A chain drives two wheels of a pool cleaner, and each needs a sprocket that also holds the wheel's inner bearing. Take the chain's middle plane as zero, outward positive, mm.

- Chain: stainless ladder chain, 7.16 pitch, 10.5 wide, wire 1.2, eyes 4 across. The drive sprocket has 26 teeth, and all three must turn alike.
- Bearing: 19 outside, 6 wide, from -5.5 to 0.5, put in from the inner side. Its inner race and an 11 mm sleeve beyond it stand still.
- Wheel hub: comes from outside and ends at 3.5. It has twelve splines, 19.2 across the roots and 22.4 across the tips, up to a shoulder at 12.5. Each is 3 wide at the root and 1.95 at the tip; these sizes hold at the shoulder, and every face tapers by 0.7° toward the hub's end.
- A fixed guide disc, 71 across, stands inward of -7. Its hub, 11.2 across, reaches to -5.5 and stops the bearing's inner race.

Chain torque is 0.39 N m at 32 rpm and up to 1 N m when held, and the bearing gets about 50 N from a hard set-down. Sand, chlorinated water, no lubricant. We need 80,000 a year.

With sand about and no grease, the teeth should slide easily and never rust: acetal, injection moulded.

Matching the drive sprocket means 26 teeth, so the pitch diameter is 7.16 / sin(180° / 26) = 59.4 mm, and 1 N m pulls the chain with 34 N. The teeth are 5 mm wide and stand between the rungs. The rim below them lies 0.3 mm clear of the chain's eyes. A web 2.2 mm thick joins rim and hub.

The hub is a tube with a floor from 0.5 to 3 mm. On its inner side sits the bearing, against the floor. On its outer side the wheel's splines slide in with 0.15 mm of play. The wheel stops 0.5 mm short of the floor, so tightening the wheel's screw can't force its two bearings apart. A 15.2 mm hole in the floor clears the fixed sleeve.

The mould parts in the middle of the teeth, and both sockets open toward their own side.

The model, in CadQuery:

```python
"""Wheel sprocket."""

import math
import cadquery as cq

RIGHT_X = 75
DRAFT = 0.7
SLOPE = math.tan(math.radians(DRAFT))
HUB_END = -18.5
SPLINES, SPLINE_ROOT, SPLINE_TIP, SPLINE_L = 12, 9.6, 11.2, 9
BEARING_R = 9.5
BEARING_W = 6
SEAT_R = BEARING_R - 0.025  # snug, as moulded: the floor and the guide disc's hub, not the fit, keep the bearing in its place
CHAIN_X = 53
CHAIN_PITCH = 7.16
CHAIN_EYE = 2
SPROCKET_Z, TOOTH_W = 26, 5
PITCH_R = CHAIN_PITCH / 2 / math.sin(math.pi / SPROCKET_Z)
SPROCKET_BEARING_X = 47.5


def polar(r, degrees):
    return r * math.cos(math.radians(degrees)), r * math.sin(math.radians(degrees))


def turned(profile):
    """An (r, z) profile revolved about the Z axis."""
    return cq.Workplane("XZ").polyline(profile).close().revolve(360, (0, 0), (0, 1))


def inset(corners, by):
    """The corners moved to the left of their run, which is inward for a counter-clockwise outline."""
    points, moved = [cq.Vector(*c) for c in corners], []
    for k, p in enumerate(points):
        before = (p - points[k - 1]).normalized()
        after = (points[(k + 1) % len(points)] - p).normalized()
        q = p + cq.Vector(-before.y - after.y, before.x + after.x) * (by / (1 + before.dot(after)))
        moved.append((q.x, q.y))
    return moved


def drafted(corners, z0, z1, slope=SLOPE):
    """A counter-clockwise outline at z0 drawn out to z1, narrowing by slope."""
    return (
        cq.Workplane("XY", origin=(0, 0, z0))
        .polyline(corners).close()
        .workplane(offset=z1 - z0)
        .polyline(inset(corners, slope * abs(z1 - z0))).close()
        .loft(ruled=True)
    )


def toothed(count, flank):
    """The corners of straight-sided teeth all round; flank: (radius, half width in degrees) from root to tip."""
    tooth = [(r, -a) for r, a in flank] + [(r, a) for r, a in flank[::-1]]
    return [polar(r, a + 360 * k / count) for k in range(count) for r, a in tooth]


def splines(root, tip, play=0.0):
    """The hub's twelve splines, drafted from their root to the hub's end."""
    return drafted(inset(toothed(SPLINES, ((SPLINE_ROOT, 9), (SPLINE_TIP, 5))), -play), root, tip)


def sprocket_rim():
    """Teeth that stand between the chain's rungs, on a rim and a web."""
    teeth = toothed(SPROCKET_Z, ((PITCH_R - 0.8, 4.7), (PITCH_R + 0.6, 4.1), (PITCH_R + 2.6, 2)))
    r = PITCH_R - CHAIN_EYE - 0.3
    rim = (
        cq.Workplane("XY")
        .polyline(teeth).close()
        .extrude(TOOTH_W / 2, both=True)
        .union(turned([(0, -5), (r - 0.1, -5), (r, 0), (r - 0.1, 5), (0, 5)]))
    )
    for way in (1, -1):
        rim = rim.cut(turned([(0, way * 1.1), (r - 1.6, way * 1.1), (r - 1.5, way * 6), (0, way * 6)]))
    return rim


seat, floor = SPROCKET_BEARING_X - CHAIN_X, RIGHT_X + HUB_END - CHAIN_X - 0.5  # the hub stops short, and doesn't spread the bearings
result = (
    sprocket_rim()
    .union(turned([(0, seat), (11.7, seat), (11.8, 0), (13.4, 0), (13.2, floor + SPLINE_L), (0, floor + SPLINE_L)]))
    .cut(turned([(0, seat), (SEAT_R, seat), (SEAT_R, seat + BEARING_W), (7.6, seat + BEARING_W), (7.6, floor), (0, floor)]))
    .cut(splines(floor + SPLINE_L + 0.5, floor, 0.15))
)
```
